This is the visible upper body of a tracked pool robot, and the robot is lifted by it.

Sizes are from the front axle (x), middle plane (y) and ground (z):
- Hull posts: tops at z = 120, at x = 132 and 235, y = ±121; 4.2 mm screws from below.
- Hull rim: from x = 60 back it laps inside the skirt, up to z = 136, with 0.35 mm of play.
- Track belts begin at y = ±164.5.
- Outlet deck and turret stay open to above between x = −35 and 76, y = ±125.
- Flush lid: x = 84.5 to 265.3, y = ±132.5. Its hinge feet stand at z = 215.5, y = ±126.3, with a screw at x = 113 and a peg at x = 119.5. Its hooks pass down through that ledge between x = 180 and 211, and catch under it ahead of x = 180.
- Debris basket with its seal is lifted out below the lid: 143.2 × 212.2 mm, centred at x = 188.5.
- Keypad unit: x = 277.5 to 319, y = ±87, seat at z = 205, screws at x = 294.5, y = ±55. Its 3.5 mm lead, with a plug moulded on, leaves downward at x = 294.5, y = 27.5 and runs forward under the shell at y = 141, z = 206.
- A separate hand grip closes the handle from below, with screws at x = −49, y = ±32 and ±96.
- Lift 200 N. Sun and pool water.
- 5,000 a year.

One moulding joins handle, lid seat and keypad seat, so their gaps depend on one tool and not on assembly. ABS moulds well at this size and takes paint, which shields it from the sun.

The sides are 3.5 mm thick and the top 2.5 mm. The skirt reaches y = ±163.1, about 1.4 mm inside the belts, with 1 degree of draft.

A large opening leaves the deck free, and the bar ahead of it is the handle. A lip along the opening, a lengthwise rib and four screw bosses stiffen the bar and receive the grip, which closes it to a box.

A tray 2.5 mm thick lies under the lid, with a gap of about 1 mm at the lid's sides and free end. It has the basket's opening, hinge holes and slots for the hooks. Four hollow wells run from the tray down to the hull posts, so the screws enter from below and stay out of sight. A pocket behind the tray holds the keypad unit and drains through a window in its floor.

CAD program (build123d, mm):

```python
"""Shell."""

import math
from functools import cache
from build123d import *

wall = 2.5
big_wall = 3.5
draft = 1
fine_draft = 0.5
pilot = {2.9: 2.3, 3.5: 2.8, 4.2: 3.3}  # for ISO 7049 tapping screws
clearance = {2.5: 2.9, 2.9: 3.3, 3: 3.4, 3.5: 3.9, 4.2: 4.6}
running = 0.3
crown_x, crown_heights, crown_half, crown_fall = (-90, 350), [249, 262, 241, 257, 213], 175, 6.5
shell_stations = [
    ((-60, 163.4), 140, (-55.7, 152, 219), (-54.5, 117)),
    ((-20, 163.4), 146, (-20, 153, 218), (-20, 122)),
    ((30, 163.4), 152, (30, 153.5, 217), (30, 126)),
    ((90, 163.4), 158, (90, 153.5, 215), (90, 127.5)),
    ((150, 163.4), 166, (150, 153.5, 212), (150, 126.5)),
    ((200, 162.6), 171, (200, 153, 209), (200, 124.5)),
    ((238, 159.5), 176, (238, 151, 209), (236, 120)),
    ((268, 151.5), 182, (267, 144, 212), (260, 113)),
    ((294, 135.5), 187, (291, 133, 219), (277, 101)),
    ((309, 113), 190, (305, 112, 227), (288, 85)),
    ((319.5, 80), 188, (316.5, 79, 228), (297, 62)),
    ((326.5, 42), 183, (323, 42, 228), (303, 33)),
    ((329, 0), 181, (325.5, 0, 228), (305, 0)),
]
shell_z, shell_bow, shoulder_blend, top_blend = (100, 262), 7, 16, 1.5
shell_edge = [(29, 134), (56, 126), (100, 119.5), (152, 115), (200, 113), (245, 113), (280, 114.5), (305, 119), (322, 127), (335, 138)]
arm_edge = [(44, 149, 9), (-1, 184), (-30, 208, 30), (-55, 240, 4), (-90, 241)]
opening = [(-42, 0, 800), (-35, -125, 34), (76, -131, 38), (76, 131, 38), (-35, 125, 34)]
handle_corner = 16
opening_bevel = 1.6
handle_lip_z = 245
grip_half = 114
grip_wall = 3
handle_x, handle_rib, handle_boss_z = -49, 16, 238
grip_screws = [(handle_x, y) for y in (-96, -32, 32, 96)]
lid_x, lid_half, lid_corner, lid_gap = (84.5, 265.3), 132.5, 26, 1
hinge_gap = 1.8
tray_z, tray_front = 215.5, ((88, 210), (75.5, 270))
shell_forks, shell_lead = (150, 220), (141, 206)
wells, well_z = [(132, 121), (235, 121)], 120
hinge_y = 126.3
hinge_screw_x = 113
hinge_peg_x = 119.5
hook_slot = (180, 211)
keypad_x, keypad_half, keypad_bow, keypad_t = (277.5, 319), 87, 8, 1.8
key_x = (287, 302)
keypad_room, keypad_floor_z, cup_wall, cup_floor = (279, 304.5, 80), 207, 1.4, 2
cup_screws = [(sum(key_x) / 2, y) for y in (-55, 55)]
keypad_lead_y = 27.5
lap_gap, lead_d = 0.35, 3.5
basket_x = (122, 255)
basket_half = 101
basket_corner = 10
basket_flange = 2
gasket_skirt = 3.1


def tan(degrees):
    return math.tan(math.radians(degrees))


def outline(corners):
    """A flat face through corners (x, y) or (x, y, radius)."""
    points, runs = [Vector(c[0], c[1]) for c in corners], []
    for k, corner in enumerate(corners):
        here = points[k]
        if len(corner) < 3:
            runs.append((here, None, here))
            continue
        back, on = (points[k - 1] - here).normalized(), (points[(k + 1) % len(points)] - here).normalized()
        half = math.radians(back.get_angle(on)) / 2
        leg = corner[2] / math.tan(half)
        runs.append((here + back * leg, here + (back + on).normalized() * (corner[2] / math.sin(half) - corner[2]), here + on * leg))
    edges = []
    for (start, middle, end), following in zip(runs, runs[1:] + runs[:1]):
        if middle is not None:
            edges.append(Edge.make_three_point_arc(start, middle, end))
        if (following[0] - end).length > 1e-6:
            edges.append(Edge.make_line(end, following[0]))
    return Face(Wire(edges))


def oblong(x0, x1, y0, y1, r=0):
    return outline([(x, y, r) if r else (x, y) for x, y in ((x0, y0), (x1, y0), (x1, y1), (x0, y1))])


def grown(face, by):
    return Face(face.outer_wire().offset_2d(by, kind=Kind.INTERSECTION)) if by else face


def prism(face, z0, z1, angle=0):
    """The face at z0, drawn to z1; it narrows on the way by the draft angle."""
    solid = Solid.extrude(face.moved(Pos(0, 0, z0)), (0, 0, z1 - z0))
    if not angle:
        return solid
    walls = [f for f in solid.faces() if abs(f.normal_at().Z) < 0.5]
    return solid.draft(walls, Plane((0, 0, z0), z_dir=(0, 0, z1 - z0)), angle)


def block(x0, x1, y0, y1, z0, z1, angle=0, r=0):
    return prism(oblong(x0, x1, y0, y1, r), z0, z1, angle)


def peg(at, d, z0, z1, angle=fine_draft, lead=0):
    """A round boss or hole, d across at z0, that narrows toward z1, where it may end in a lead-in chamfer."""
    start, length = Plane((at[0], at[1], z0), x_dir=(1, 0, 0), z_dir=(0, 0, z1 - z0)), abs(z1 - z0)
    tip = d / 2 - length * tan(angle)
    if lead:
        return turned([(0, 0), (d / 2, 0), (tip + lead * tan(angle), length - lead), (tip - lead, length), (0, length)]).moved(start.location)
    return Solid.make_cone(d / 2, tip, length, start) if angle else Solid.make_cylinder(d / 2, length, start)


def across(face, y0, y1, angle=0):
    """A side view (x, z), drawn from y0 to y1."""
    return prism(face, -y0, -y1, angle).moved(Plane.XZ.location)


def turned(profile):
    """A half section (r, z), revolved about Z."""
    return Solid.revolve(outline(profile).moved(Plane.XZ.location), 360, Axis.Z)


def both(*solids):
    return [copy for solid in solids for copy in (solid, solid.mirror(Plane.XZ))]


def sides(points):
    return [(x, side * y) for x, y in points for side in (-1, 1)]


def common(first, *others):
    for other in others:
        first = Part(first.intersect(other).solids())
    return first


def cut(*solids):
    add(list(solids), mode=Mode.SUBTRACT)


def stepped_in(points, by):
    """Points of a line that runs clockwise round the robot, moved inward."""
    moved = []
    for k, point in enumerate(points):
        before, after = points[max(k - 1, 0)], points[min(k + 1, len(points) - 1)]
        way = Vector(after[0] - before[0], after[1] - before[1]).normalized()
        if abs(point[1]) < 1e-6:
            way = Vector(0, 1 if point[0] < 100 else -1)
        moved.append((point[0] + way.Y * by, point[1] - way.X * by, *point[2:]))
    return moved


def spacing(points):
    steps = [0]
    for a, b in zip(points, points[1:]):
        steps.append(steps[-1] + math.dist(a[:2], b[:2]))
    return steps


def mirrored(points):
    return [(x, -y, *rest) for x, y, *rest in reversed(points)]


def crown_z(x, y=0):
    t, order = (x - crown_x[0]) / (crown_x[1] - crown_x[0]), len(crown_heights) - 1
    return sum(math.comb(order, k) * t**k * (1 - t) ** (order - k) * z for k, z in enumerate(crown_heights)) - crown_fall * (y / crown_half) ** 2


@cache
def crown(drop=0):
    """All that lies under the top surface, lowered by drop."""
    step = (crown_x[1] - crown_x[0]) / (len(crown_heights) - 1)
    net = [[(crown_x[0] + k * step, y, z + rise - drop) for y, rise in ((-crown_half, -crown_fall), (0, crown_fall), (crown_half, -crown_fall))] for k, z in enumerate(crown_heights)]
    return Solid.extrude(Face.make_bezier_surface(net), (0, 0, -200))


def blend(before, here, after, r):
    """Start, middle and end of the round that takes a corner's place."""
    here = Vector(here)
    back, on = (Vector(before) - here).normalized(), (Vector(after) - here).normalized()
    leg = r / tan(back.get_angle(on) / 2)
    return [tuple(here + step * leg) for step in (back, (back + on) / 4, on)]


@cache
def shell_body(inside=0):
    """The shell's skirt, flank and shoulder, a wall's thickness in if asked."""
    # Below its crease the flank has 1 degree of draft, where it would lean in
    skirt = [(*s[0], shell_z[0]) for s in shell_stations]
    crease = [stepped_in(skirt, (s[1] - shell_z[0]) * tan(draft))[k][:2] + (s[1],) for k, s in enumerate(shell_stations)]
    shoulder = [(x, y, z - 0.3 * inside) for _, _, (x, y, z), _ in shell_stations]
    top = [(*s[3], shell_z[1]) for s in shell_stations]
    halves = [stepped_in(half, inside * slope) for half, slope in ((skirt, 1), (crease, 1), (shoulder, 1), (top, 1.2))]
    halves[2:3] = map(list, zip(*[blend(*corner, shoulder_blend - inside) for corner in zip(*halves[1:])]))
    steps, rings = spacing(skirt + mirrored(skirt[:-1])), []
    for half in halves:
        x, y, z = half[0]
        half[0] = (x + inside, y, z)
        front = Edge.make_three_point_arc((x + inside, -y, z), (x + inside - shell_bow, 0, z), half[0])
        rings.append(Wire([Edge.make_spline(half + mirrored(half[:-1]), parameters=steps), front]))
    bands = [Shell.make_loft(rings[:3], ruled=True), Shell.make_loft(rings[2:5]), Shell.make_loft(rings[4:], ruled=True)]
    body = Solid(Shell([Face(rings[0]), *[face for band in bands for face in band.faces()], Face(rings[-1])]))
    corners = [body.edges().sort_by_distance((Vector(halves[-2][0]) + Vector(halves[-1][0])) / 2)[0]]
    corners.append(body.edges().sort_by_distance(corners[0].mirror(Plane.XZ) @ 0.5)[0])
    return body.fillet(handle_corner - inside, corners)


def under_shell(rise=0):
    """What lies below the shell's lower edge and ahead of its arms."""
    edge = [(x, z + rise) for x, z in shell_edge]
    arm = outline([edge[0], *[(c[0], c[1] + rise, *c[2:]) for c in arm_edge], (-90, 60), (360, 60), (360, edge[-1][1]), edge[-1]])
    chord = arm.edges().sort_by_distance(Vector(*edge[0]) * 0.5 + Vector(*edge[-1]) * 0.5)[0]
    return across(Face(Wire([*(e for e in arm.edges() if not e.is_same(chord)), Edge.make_spline(edge)])), -200, 200)


def lid_outline(grow=0, front=None):
    x0, x1, y, r = front or lid_x[0], lid_x[1] + grow, lid_half + grow, lid_corner + grow
    return outline([(x0, -y), (x1, -y, r), (x1, y, r), (x0, y)])


def basket_outline(grow=0):
    return oblong(basket_x[0] - grow, basket_x[1] + grow, -basket_half - grow, basket_half + grow, basket_corner + grow)


def keypad_outline(grow=0):
    with BuildSketch() as plate:
        with BuildLine():
            corner = (keypad_x[1] - keypad_bow, keypad_half - 2)
            Polyline((corner[0], -corner[1]), (keypad_x[0], -keypad_half), (keypad_x[0], keypad_half), corner)
            ThreePointArc(corner, (keypad_x[1], 0), (corner[0], -corner[1]))
        make_face()
        fillet(plate.vertices().group_by(Axis.X)[0], 5)
        fillet(plate.vertices().group_by(Axis.X)[-1], 9)
    return grown(plate.face(), grow)


def keypad_pocket(grow=0, drop=0):
    x0, x1, half = keypad_room
    return block(x0 - grow, x1 + grow, -half - grow, half + grow, 240, keypad_floor_z - drop, draft, 4 + grow)


def tray_room(grow=0, front=70):
    """The recess that the lid lies in."""
    return prism(lid_outline(lid_gap - 0.3 + grow, front), tray_z - grow, shell_z[1], -fine_draft)


def behind_deck(shift=0):
    """What lies behind the tray's front edge."""
    (x0, z0), (x1, z1) = tray_front
    return across(outline([(x0 + shift, z0), (300, z0), (300, z1), (x1 + shift, z1)]), -150, 150)


def crown_face(body):
    return body.faces().filter_by(GeomType.BEZIER).sort_by(lambda face: face.center().Z - crown_z(face.center().X, face.center().Y))[-1]


def cradle_window():
    seat = keypad_floor_z - cup_floor
    return block(keypad_room[0] + 2, keypad_room[1] + cup_wall + running, keypad_lead_y - 17, keypad_lead_y + 17, seat + 1, seat - 3, r=4)


with BuildPart() as shell:
    add(common(shell_body(), crown()))
    fillet(shell.faces().filter_by(GeomType.BEZIER).edges(), top_blend)
    cut(common(shell_body(big_wall), crown(wall)), under_shell())
    inner = common(shell_body(wall / 2), crown(wall / 2))
    # Handle: a lip along the opening's front edge; a rib and bosses for the grip
    lip = common(prism(grown(outline(opening), grip_wall), shell_z[1], 225, fine_draft), block(-70, -20, -grip_half - 1, grip_half + 1, shell_z[1], handle_lip_z, 3))
    rib = block(handle_x - 1.2, handle_x + 1.2, -140, 140, 254, 225, fine_draft) - crown(handle_rib)
    rib -= [peg(at, 11.5, handle_boss_z, 220, -draft) for at in grip_screws]
    add([common(solid, inner) for solid in (lip, rib, *[peg(at, 6.8, 254, handle_boss_z) for at in grip_screws])])
    cut(prism(outline(opening), 254, 225, -fine_draft), *[peg(at, pilot[2.9], handle_boss_z - 1, handle_boss_z + 8.5, 0) for at in grip_screws])
    chamfer(crown_face(shell).inner_wires()[0].edges(), opening_bevel)
    # Tray under the lid
    add(common(prism(lid_outline(lid_gap + wall - 0.3, 70), tray_z - wall, shell_z[1], -fine_draft), behind_deck(), inner) - tray_room())
    cut(common(tray_room(), block(lid_x[0] - hinge_gap, 300, -150, 150, 200, 270)))
    cut(prism(basket_outline(basket_flange + gasket_skirt + lap_gap), tray_z - wall - 1, tray_z + 1))
    add([peg(at, 15, tray_z - 1, well_z, draft) for at in sides(wells)])
    cut(*[peg(at, 10.4, tray_z + 1, well_z + 15, draft) for at in sides(wells)], *[peg(at, pilot[4.2], well_z - 1, well_z + 16, 0) for at in sides(wells)])
    cut(*both(block(*hook_slot, lid_half - 3.3, lid_half + 0.3, tray_z - wall - 1, tray_z + 1)))
    cut(*[peg(at, d, tray_z - wall - 1, tray_z + 1, 0) for x, d in ((hinge_screw_x, clearance[2.9]), (hinge_peg_x, 3.2)) for at in sides([(x, hinge_y)])])
    # Forks for the keypad's lead
    y, z = shell_lead
    add([common(block(x - 0.6, x + 0.6, lid_half + 2.2, 160, z - 5, 250, -fine_draft), inner) - block(x - 2, x + 2, y - lead_d / 2, y + lead_d / 2, z - 6, z + lead_d / 2) for x in shell_forks])
    # Rebate and cradle for the keypad, with a window for its plug, through which it also drains
    seat = keypad_floor_z - cup_floor
    add([common(prism(keypad_outline(2), 240, 210, draft), inner) - crown(keypad_t + wall), common(keypad_pocket(cup_wall + running + 2, 2 * cup_floor), inner)])
    cut(prism(keypad_outline(0.2), 210, 245) - crown(keypad_t), keypad_pocket(cup_wall + running, cup_floor))
    cut(cradle_window(), *[peg(at, clearance[2.9], seat + 1, seat - 3, 0) for at in cup_screws])

result = shell.part
```
